The left hand of a robot figure on a children's ride: a closed fist at the end of a hollow plastic forearm. The wrist's centre is the datum. There a round spigot of 49.5 mm diameter stands 26 mm out of the forearm. A cover plate runs from the forearm onto the fist's outer side, 48 mm from the wrist's axis, and holds it with two M5 screws, 54 mm ahead of the wrist, one 36 mm above the axis and one 44 mm below. The cover is a hollow shell, 22 mm high there, so each screw passes it in a sleeve of 8 mm diameter and 22 mm length that stands on the fist.

The arm swings through 20° some 20 times a minute. Children grab the fist, and the arm yields to about 70 N up or down. It must be light and have no sharp edges, and it stands in sun and rain. 200 left hands a year.

It is a large shape with almost no load, swung all day, so it should be hollow. HDPE, rotomoulded with a 3 mm wall, gives a closed, tough fist from one cheap mould.

The fist is a palm block with four fingers and a thumb merged into it, about 150 mm long and 98 wide. The fingers end at slightly different lengths. Their edges are rounded by 14 to 16 mm, which is kind to small hands and lets the powder reach every corner.

A 50 mm hole in the wrist end slips over the spigot with 0.5 mm of play. The spigot centres the fist, and the two screws stop it turning and pulling off. With 70 N at the fingertips they share 70 × 150 / 54 = 194 N, about 5 MPa on the wall round each nut. Those nuts are M5 rivet nuts in 7 mm holes, since the wall is too thin for a thread. They are of the slotted kind for plastics, whose four legs spread to 18 mm behind the wall; a plain one has too little grip in polyethylene.

By itself, the wall round the nuts is too weak. The cover takes each screw's 97 N at the top of its sleeve, 22 mm out, and so tilts the nut with 97 × 22 = 2,130 N mm. Half of that bends the wall on either side, over the 18 mm of the legs: 1,070 / (18 × 3² / 6) = 40 MPa, where HDPE yields at about 25. So a zinc-plated steel plate of 100 × 30 × 3 mm, with two 5.5 mm holes 80 mm apart, goes between the fist and both sleeves, where the palm's outer side is flat. It ties the two screws together, so that neither nut is tilted alone: one is pulled and the other pushed. This pair of forces must also keep the fist from turning on its round spigot, since the screws' 194 N acts on the wall 48 mm beside the wrist's axis. So each of the two is 194 × 48 / 80 = 116 N. The flat wall is some 80 mm across and carries this over about the same width, so it bends to (116 × 80 / 4) / (80 × 3² / 6) = 19 MPa, which is under the yield of 25, but not by much. The plate, and sleeves of 19 mm instead of 22 to make room for it, are asked of the cover's designer. The fist must not be fitted without them.

Rain that creeps in round the spigot gathers in the fingers, which hang lower than the wrist. A 5 mm hole in the underside of the lowest finger, 115 mm ahead of the wrist, lets it out.

CAD program (CadQuery, mm):

```python
"""Fist left."""

import math
import cadquery as cq

X, Y, Z = cq.Vector(1, 0, 0), cq.Vector(0, 1, 0), cq.Vector(0, 0, 1)
WALL = 3
RIVET_NUTS = {4: (6, 8.7, 4.5), 5: (7, 9.8, 5.5), 6: (9, 11.2, 6.5)}  # give thin walls their threads: hole, depth as set, length of thread
NUT_HOLE = RIVET_NUTS[5][0]
ARM_X = (287, 387)
FOREARM_MID = sum(ARM_X) / 2


def bores(out, points, d, depth):
    return [cq.Solid.makeCylinder(d / 2, depth + 2, cq.Vector(p) + out, out * -1) for p in points]


def box(u0, u1, v0, v1, r=0):
    return [(u0, v0, r), (u1, v0, r), (u1, v1, r), (u0, v1, r)]


def outline(plane, points):
    """The closed wire round a polygon of (u, v, corner radius), anticlockwise."""
    corners, count = [cq.Vector(u, v, 0) for u, v, _ in points], len(points)
    ways = [(corners[(k + 1) % count] - corners[k]).normalized() for k in range(count)]
    for k in range(count):
        radius = points[k][2]
        turn = math.atan2(ways[k - 1].cross(ways[k]).z, ways[k - 1].dot(ways[k]))
        reach, before, after = radius * math.tan(turn / 2), Z.cross(ways[k - 1]), Z.cross(ways[k])
        centre = corners[k] - ways[k - 1] * reach + before * radius
        start, middle, end = [centre - way * radius for way in (before, (before + after).normalized(), after)]
        plane = plane.lineTo(start.x, start.y) if k else plane.moveTo(start.x, start.y)
        plane = plane.threePointArc((middle.x, middle.y), (end.x, end.y))
    return plane.close()


def slab(points, start, end, edge):
    """An outline on the YZ plane, from start to end across it, with rounded edges."""
    body = outline(cq.Workplane("YZ", origin=(start, 0, 0)), points).extrude(end - start)
    rims = body.edges("<X").vals() + body.edges(">X").vals()
    return body.newObject(rims).fillet(edge)


COVER_SCREWS = [(-54, 36), (-54, -44), (80, 0), (262, 0)]  # two in the fist, two in the forearm
SPIGOT_D = 49.5  # the wrist
FOREARM_OUT = ARM_X[1] - 2
FIST_NUTS = [(FOREARM_OUT, y, z) for y, z in COVER_SCREWS[:2]]  # a steel plate under the cover's sleeves ties their screws together
FIST_DRAIN, FIST_DRAIN_D = (FOREARM_MID, -115, -81), 5  # in the underside of the lowest finger


def fist_skin():
    """Drawn along the forearm, with the wrist's centre at x = 337, y = 0, z = 0. The fingers point to -y, the outer side looks to +x, and z is up."""
    fist = slab([(0, -74, 18), (0, 68, 18), (-112, 64, 24), (-108, -76, 24)], ARM_X[0] + 10, FOREARM_OUT, 14)
    for z, tip in ((42, -144), (7, -150), (-28, -146), (-61, -134)):
        fist = fist.union(slab(box(tip, -40, z - 20, z + 20, 18), ARM_X[0], FOREARM_OUT - 5, 16))
    thumb = slab([(-12, 40, 16), (-20, 84, 24), (-124, 88, 16), (-122, 50, 16)], ARM_X[0] + 3, FOREARM_MID + 20, 15)
    return fist.union(thumb)


FIST_CUTS = (
    bores(Y, [(FOREARM_MID, 0, 0)], SPIGOT_D + 0.5, WALL)
    + bores(X, FIST_NUTS, NUT_HOLE, WALL)
    + bores(Z * -1, [FIST_DRAIN], FIST_DRAIN_D, WALL)
)

result = fist_skin().solids().shell(-WALL).clean().cut(cq.Workplane().newObject(FIST_CUTS))
```
